10,000 a year of a cross bar for a bottle rack, five to a rack. Four sit side by side in the base and carry the bottles' cones. The fifth divides the top rim into cells.

The bar spans two parallel rails of 3.5 mm round steel wire. Measured from mid-span and from the height of the rails' centres, the rails are at ±103.25 mm, with outer faces at ±105 mm. The bar crosses them at right angles, with its centre line 2.8 mm above theirs. Other bars are joined across its top.

In the worst case a base bar takes 19 N, half at each of two points 51.6 mm either side of mid-span. It must not bend for good. Nothing may stick out past the rails' outer faces, and gloved hands pass over the ends. The rack is steamed at 121 °C, frozen and wiped with disinfectant.

Nothing along the span calls for a bend, so this is a straight piece of C10C wire, cut to length and resistance welded to the rails. It is coated with the finished rack.

At 3.5 mm diameter the bending stress is 9.5 × 51.6 / 4.21 = 116 MPa, well below the 300 MPa or so at which drawn low-carbon wire yields. Two 3.5 mm wires merely touching would have centres 3.5 mm apart. The required 2.8 mm means that each weld sinks 0.7 mm, so the underside has a round seat of that depth over each rail.

The bar ends at ±105 mm, flush with the rails' outsides. Above its centre line each end is dressed to a 45 degree slope, and the edges are rounded to 0.5 mm. This takes away the corner that a glove would catch.

The part in CadQuery (millimetres):

```python
"""Lower wire. Straight; four in the base grid, and one as a divider."""

import math

import cadquery as cq

WIDTH = 210
WIRE = 3.5
END_SLOPE = 45  # the cross wires' ends, dressed after welding
END_R = 0.5
SET_DOWN = 0.7  # at each weld: a fifth of the wire
HALF = (WIDTH - WIRE) / 2  # from the middle to a frame's centre line
LAYER = WIRE - SET_DOWN  # between the centre lines of two welded wires
REACH = WIDTH / 2  # cross wires end flush with the frame's outside

wire = (
    cq.Workplane(cq.Plane(origin=(REACH, 0, LAYER), xDir=(0, 0, -1), normal=(-1, 0, 0)))
    .circle(WIRE / 2)
    .extrude(WIDTH)
)

# Sloped ends, from the centre line up
rise = WIRE * math.tan(math.radians(END_SLOPE))
for side in (1, -1):
    waste = (
        cq.Workplane("XZ")
        .polyline([
            (side * (REACH + WIRE), LAYER - rise),
            (side * (REACH + WIRE), LAYER + rise),
            (side * (REACH - WIRE), LAYER + rise),
        ])
        .close()
        .extrude(WIRE, both=True)
    )
    wire = wire.cut(waste)

wire = wire.faces("%PLANE").edges().fillet(END_R)

# Set-downs over the frame's wires
frame_wires = (
    cq.Workplane("XZ")
    .pushPoints([(-HALF, 0), (HALF, 0)])
    .circle(WIRE / 2)
    .extrude(WIRE, both=True)
)

result = wire.cut(frame_wires)
```
